Background: on a quadcopter, this bracket fairs the root of the front left arm and holds its leg and lock pin. An aluminium root block beside it takes the arm's bending. Datum: x outward on the arm's axis, y toward the nose, z up.

- Decks at z = -20 and z = 18; M3 screws from both at (88.5, -18) and (126, 27).
- The root block drops in from above. It ends at x = 122, its flank runs from (88, -13) to (122, -18), and a 34 mm collar reaches x = 136.
- Arm socket: 31 mm tube on the axis, to x = 180, bonded in.
- Lock pin: 4 mm, along y at x = 155; its 8 mm bush sits from y = 16.5 to 21.
- Leg: 14 mm tube, leaning 30° outward, top end at (139, 9, -36), removable.
- The cover plate above runs from x = 83 to 199.
- Landing at 0.5 m/s with 7.3 kg: one leg may take all 0.9 J.
- 25 a year.

A sloping leg socket, a horizontal barrel and a thin fairing in one piece would need a costly mould, and 25 a year don't pay for one. I sinter it in PA12, which will do for the arm because the block takes its moment; the landing is to be tested.

The fairing is a 1.5 mm wall on a 2 mm floor, open toward the block so that this can be set in from above. Two 8 mm posts take threaded inserts at both ends for the deck screws. The barrel round the socket is 34.6 mm outside and 31.4 mm inside, which leaves 0.2 mm all round for glue.

The pin's hole is 4.5 mm, so the pin bears on the socket and its bush and not on the nylon. Its bush has a glued seat of 8.4 mm.

The leg enters a 14.25 mm bore 40 mm deep, and one screw from inboard holds it. The stub round it widens toward the floor, where the landing bends it most. Three gussets, 18 mm high, stiffen the wall on the waist side.

The part in CadQuery (millimetres):

```python
"""Bracket front left. It is drawn with y toward the nose and mirrored at the end: in the finished solid y points toward the tail."""

import math
import cadquery as cq

ARM_Z = 246
FRONT_SPLAY, REAR_SPLAY = 30, 24
WALL, SEAM = 1.5, 0.4
SPLIT = -20
TOP_DECK_Z = 18
PILLAR_L = TOP_DECK_Z - SPLIT
ROOT = ((83, -24, 6), (199, -17, 16), (199, 12, 16), (126, 33, 8), (83, 15, 10))
ROOT_SCREWS = ((88.5, -18), (89, 7), (126, 27))
BRACKET_SCREWS = ROOT_SCREWS[::2]
BOX_POSTS = ((119, 17.5), (101, 34), (79, 16), (66, 2), (77, -8.5), (119, -14.5))
BOX_POST_D = 6
BOX_COLLAR_TO = 136
BOX_FRONT = BOX_POSTS[0][0] + BOX_POST_D / 2
FLOOR_T, FLOOR_SINK, POST_D, BARREL_D = 3, 1, 8, 35
GUSSETS, GUSSET_T, GUSSET_H, LIP = (124, 160, 176), 1.6, 18, 1.6
SOCKET_TO = 180
SOCKET_OD = 31
SOCKET_ID = 28
GLUE = 0.4
SLIP = 0.25
PIN_X = 155
PIN_D = 4
PIN_SEAT = 16.5
PIN_BUSH_D = 8
PIN_BUSH_L = 4.5
LEG_D, LEG_L, LEG_GRIP, FOOT_R = 14, 234, 40, 9
LEG_HOLE_Z = 222
LEG_SCREW_R = 13
FOOT_SINK = 2
LEG_SCREW_Z = LEG_HOLE_Z - FOOT_SINK
FEET = {FRONT_SPLAY: (255, 9), REAR_SPLAY: (240, 13)}
LEG_ROOTS = {FRONT_SPLAY: (143, 8), REAR_SPLAY: (148, 13)}
M3_CLEAR = 3.4
M3_INSERT = 4


def bend(before, corner, after, radius):
    """Where an arc of that radius leaves and rejoins the two sides of a corner, and its middle."""
    back, on = (before - corner).normalized(), (after - corner).normalized()
    half = back.getAngle(on) / 2
    reach = radius / math.tan(half)
    return corner + back * reach, corner + (back + on).normalized() * (radius / math.sin(half) - radius), corner + on * reach


def inset(corners, by):
    """The same corners with every side moved inward."""
    corners = list(corners)
    moved = []
    for (ax, ay, _), (x, y, r), (bx, by_, _) in zip(corners[-1:] + corners[:-1], corners, corners[1:] + corners[:1]):
        into, out = cq.Vector(x - ax, y - ay).normalized(), cq.Vector(bx - x, by_ - y).normalized()
        shift = cq.Vector(-into.y - out.y, into.x + out.x) * (by / (1 + into.dot(out)))
        moved.append((x + shift.x, y + shift.y, r and max(r - math.copysign(1, into.cross(out).z) * by, 0.5)))
    return moved


def leg_frame(splay):
    """The centre of a foot in its arm's frame, with z up the leg."""
    a = math.radians(splay)
    return cq.Plane((*FEET[splay], FOOT_R - ARM_Z), (math.cos(a), 0, math.sin(a)), (-math.sin(a), 0, math.cos(a)))


def slab(y0, y1, z0, z1, width=300, x=0):
    return cq.Workplane("XY", origin=(x - width / 2, y0, z0)).box(width, y1 - y0, z1 - z0, centered=False)


def prism(corners, z0, z1):
    """A prism through corners (x, y, radius), anticlockwise, from z0 to z1."""
    points = [cq.Vector(x, y) for x, y, _ in corners]
    turns = [bend(points[k - 1], p, points[(k + 1) % len(points)], corners[k][2]) if corners[k][2] else (p, p, p)
             for k, p in enumerate(points)]
    path = cq.Workplane("XY", origin=(0, 0, z0)).moveTo(turns[-1][2].x, turns[-1][2].y)
    for (start, middle, end), corner in zip(turns, corners):
        path = path.lineTo(start.x, start.y)
        if corner[2]:
            path = path.threePointArc((middle.x, middle.y), (end.x, end.y))
    return path.close().extrude(z1 - z0)


def along_x(x):
    return cq.Workplane("YZ", origin=(x, 0, 0))


def along_y(x, y, z):
    return cq.Workplane(cq.Plane((x, y, z), (1, 0, 0), (0, 1, 0)))


BOX = inset([(x, y, 0) for x, y in BOX_POSTS], -BOX_POST_D / 2)

splay = FRONT_SPLAY
edge, floor = inset(ROOT, 2 * SEAM), SPLIT + FLOOR_T
barrel_from = BOX_COLLAR_TO + SEAM
barrel_l = SOCKET_TO - 0.5 - barrel_from
leg_top = LEG_L - FOOT_SINK
stub = leg_frame(splay)

part = (
    prism(edge, SPLIT, TOP_DECK_Z)
    .cut(prism(inset(edge, WALL), floor - FLOOR_SINK, TOP_DECK_Z + 1).intersect(slab(-50, 50, SPLIT, 30, 2 * (SOCKET_TO - 3))))
    .cut(slab(-50, 50, floor, 30, 40, SOCKET_TO + 20))
    # Open toward the root block, which is set in from above
    .cut(slab(BOX[-1][1] - SEAM, 50, SPLIT - 1, 30, 2 * (BOX_FRONT + SEAM)))
)
part = part.union(
    cq.Workplane("XY", origin=(0, 0, SPLIT)).pushPoints(BRACKET_SCREWS).circle(POST_D / 2).extrude(TOP_DECK_Z - SPLIT)
)
part = part.union(
    prism(inset(edge, WALL / 2), SPLIT + 1, TOP_DECK_Z - 0.5)
    .intersect(slab(BRACKET_SCREWS[1][1], 50, SPLIT, 30, 3, BRACKET_SCREWS[1][0]))
)
part = part.union(along_x(barrel_from).circle(BARREL_D / 2 - 0.2).extrude(barrel_l))
part = part.cut(
    slab(-20, 20, 12, 30, barrel_l - 5, barrel_from + barrel_l / 2 - 0.5).intersect(prism(inset(edge, WALL), 0, 30))
)
for y0, y1, top, length in ((-50, 0, 9, barrel_l), (-1, 14, -8, barrel_l / 2), (-50, 50, TOP_DECK_Z - 2, 2)):
    part = part.union(
        prism(inset(edge, WALL / 2), SPLIT + 1, top).intersect(slab(y0, y1, SPLIT, 30, length, barrel_from + length / 2))
    )
part = part.union(prism(inset(edge, WALL / 2), -7, 7).intersect(slab(-50, 50, SPLIT, 30, 13, PIN_X - 0.5)))

# Gussets up the side that faces the waist, and the lip that joins their feet
(x0, y0, _), (x1, y1, _) = ROOT[:2]
feet = [(x, y0 + (y1 - y0) * (x - x0) / (x1 - x0) + 2 * SEAM) for x in GUSSETS]
for x, face in feet:
    part = part.union(
        along_x(x)
        .polyline([(face + 1, SPLIT), (face + 1, SPLIT + GUSSET_H), (face + 0.2, SPLIT + GUSSET_H), (face - 2, SPLIT + 2), (face - 2, SPLIT)])
        .close()
        .extrude(GUSSET_T / 2, both=True)
    )
part = part.union(
    prism([(x, face + out, 0) for (x, face), out in ((feet[0], -LIP), (feet[-1], -LIP), (feet[-1], 1), (feet[0], 1))], SPLIT, SPLIT + LIP)
)

# Leg stub; its lip stands 1 proud of the leg
sections = [
    cq.Workplane(stub).workplane(offset=height).ellipse(LEG_D / 2 + a, LEG_D / 2 + b).val()
    for height, a, b in ((leg_top - LEG_GRIP, 1.1, 1), (leg_top - LEG_GRIP + 14, 2.8, 2), (leg_top - 8, 6, 4))
]
sections.append(cq.Workplane("XY", origin=(*LEG_ROOTS[splay], SPLIT + 0.5)).ellipse(16, 11.2).val())
part = part.union(cq.Workplane(obj=cq.Solid.makeLoft(sections, True)))

# The leg is a push fit, held by one screw from inboard
screw = cq.Plane(stub.toWorldCoords((-LEG_SCREW_R, 0, LEG_SCREW_Z)), stub.yDir, stub.xDir)
part = (
    part.union(cq.Workplane(screw).circle(POST_D / 2).extrude(LEG_SCREW_R - LEG_D / 2))
    .cut(cq.Workplane(screw).circle(M3_CLEAR / 2).extrude(LEG_SCREW_R))
    .cut(cq.Workplane(screw).circle(M3_INSERT / 2).extrude(4.5))
    .cut(cq.Workplane(stub).workplane(offset=leg_top).circle((LEG_D + SLIP) / 2).extrude(-(LEG_GRIP + 1)))
    .cut(cq.Workplane(obj=cq.Solid.makeCone(
        LEG_D / 2 + 0.45, LEG_D / 2, 0.6, stub.toWorldCoords((0, 0, leg_top - LEG_GRIP)), stub.zDir)))
)

# Bore of the socket with its lead-in; the dowel hole from below is for other arms, and isn't cut here
part = part.cut(along_x(barrel_from).circle((SOCKET_OD + GLUE) / 2).extrude(barrel_l + 2))
part = part.cut(cq.Workplane(obj=cq.Solid.makeCone(
    SOCKET_OD / 2, SOCKET_OD / 2 + 0.7, 0.6, cq.Vector(SOCKET_TO - 0.5, 0, 0), cq.Vector(1, 0, 0))))

# Side window and glue hole, lock pin's seat, tie-down eyes
part = (
    part.cut(cq.Workplane("XZ", origin=(167, 0, 0)).rect(11, 22).extrude(30).edges("|Y").fillet(2))
    .cut(along_y(167, SOCKET_ID / 2, 0).circle(1.5).extrude(12))
    .cut(along_y(PIN_X, -30, 0).circle(PIN_D / 2 + 0.25).extrude(60))
    .cut(along_y(PIN_X, PIN_SEAT, 0).circle((PIN_BUSH_D + GLUE) / 2).extrude(12))
    .cut(along_y(PIN_X, PIN_SEAT + PIN_BUSH_L, 0).circle(5.2).extrude(12))
)
eyes = [(SOCKET_TO + 5.5, y) for y in (-10.5, 8.5)]
part = (
    part.union(cq.Workplane("XY", origin=(0, 0, floor)).pushPoints(eyes).circle(4.8).extrude(1.2))
    .cut(cq.Workplane("XY", origin=(0, 0, floor)).pushPoints(eyes).circle(2.2).extrude(6, both=True))
    .cut(cq.Workplane("XY", origin=(0, 0, TOP_DECK_Z)).pushPoints(BRACKET_SCREWS).circle(M3_INSERT / 2).extrude(-PILLAR_L))
)

result = part.mirror("XZ")
```
